- A hand grips this part to raise and lower an instrument's head, while the thumb works a release pad behind the grip.
- Datum: middle of the head's front seam, at its underside; distances run forward and down.
- The head is 544 mm wide. Its front bulges 75 mm forward at the bottom.
- Fixing points: four spacers, 10 mm across, ending 2.5 mm below the datum, at 234 mm left and right, 17 and 50 mm forward. M5 threads 13 mm deep begin 12 mm above their ends.
- Thumb pad: 48 mm wide, from 68 to 92 mm forward. Its front edge swings about 13 mm down, and nothing may be in its way.
- Room: 135 mm forward.
- Pull or push: 80 N at the middle, up or down.
- Bare hands and gloves, daily wiping. 300 a year.

The pad must swing down freely, so the grip has to pass in front of it and leave the space behind open. A flat bow does this: two end pads, 50 mm wide, under the spacers, joined by a curved bar that reaches 118 mm forward. The bar is 20 mm wide in the middle, and its rear edge is 6 mm before the thumb pad. The ends run out flush with the head's sides.

It is cut from 12 mm 6061-T6 plate. Taken as a bar resting freely on screws 468 mm apart, its middle sees 80 x 468 / 4 = 9,400 N mm, or about 20 MPa, and bends under 1 mm.

All edges are rounded to 2 mm from both sides for the hand, and the part is powder coated. The M5 screws are countersunk from below, so nothing catches the fingers; 35 mm screws reach 11 mm into the threads.

The part in CadQuery (millimetres):

```python
"""Handle. Forward is -y, and z = 0 is its underside; the brief's datum lies at y = -128, z = 14.5."""

import cadquery as cq

HEAD_W = 544
SEAM_Y = -128
FRONT_X = 234
HANDLE_T, HANDLE_BAR, HANDLE_NOSE, HANDLE_END, HANDLE_PAD_W = 12, 20, -246, -201, 50
HANDLE_SCREWS_Y = (-145, -178)
HANDLE_EDGE_R = 2
CLEAR = {3: 3.4, 4: 4.5, 5: 5.5, 6: 6.6, 8: 9}

HANDLE_SCREWS = [(s * FRONT_X, y) for s in (-1, 1) for y in HANDLE_SCREWS_Y]


def handle_outline():
    half, pad, back, root = HEAD_W / 2, HEAD_W / 2 - HANDLE_PAD_W, SEAM_Y - 2, HANDLE_END + 5
    return (
        cq.Workplane("XY")
        .moveTo(half, HANDLE_END)
        .lineTo(half, back)
        .lineTo(pad, back)
        .lineTo(pad, root)
        .threePointArc((0, HANDLE_NOSE + HANDLE_BAR), (-pad, root))
        .lineTo(-pad, back)
        .lineTo(-half, back)
        .lineTo(-half, HANDLE_END)
        .threePointArc((0, HANDLE_NOSE), (half, HANDLE_END))
        .close()
    )


handle = (
    handle_outline()
    .extrude(HANDLE_T)
    .edges("|Z")
    .fillet(7)
    .faces("|Z")
    .edges()
    .fillet(HANDLE_EDGE_R)
)

# Clearance holes with a countersink for ISO 10642, from the underside, where local y is -y.
result = (
    handle.faces("<Z")
    .workplane(origin=(0, 0, 0))
    .pushPoints([(x, -y) for x, y in HANDLE_SCREWS])
    .cskHole(CLEAR[5], round(2.24 * 5, 2), 90)
)
```
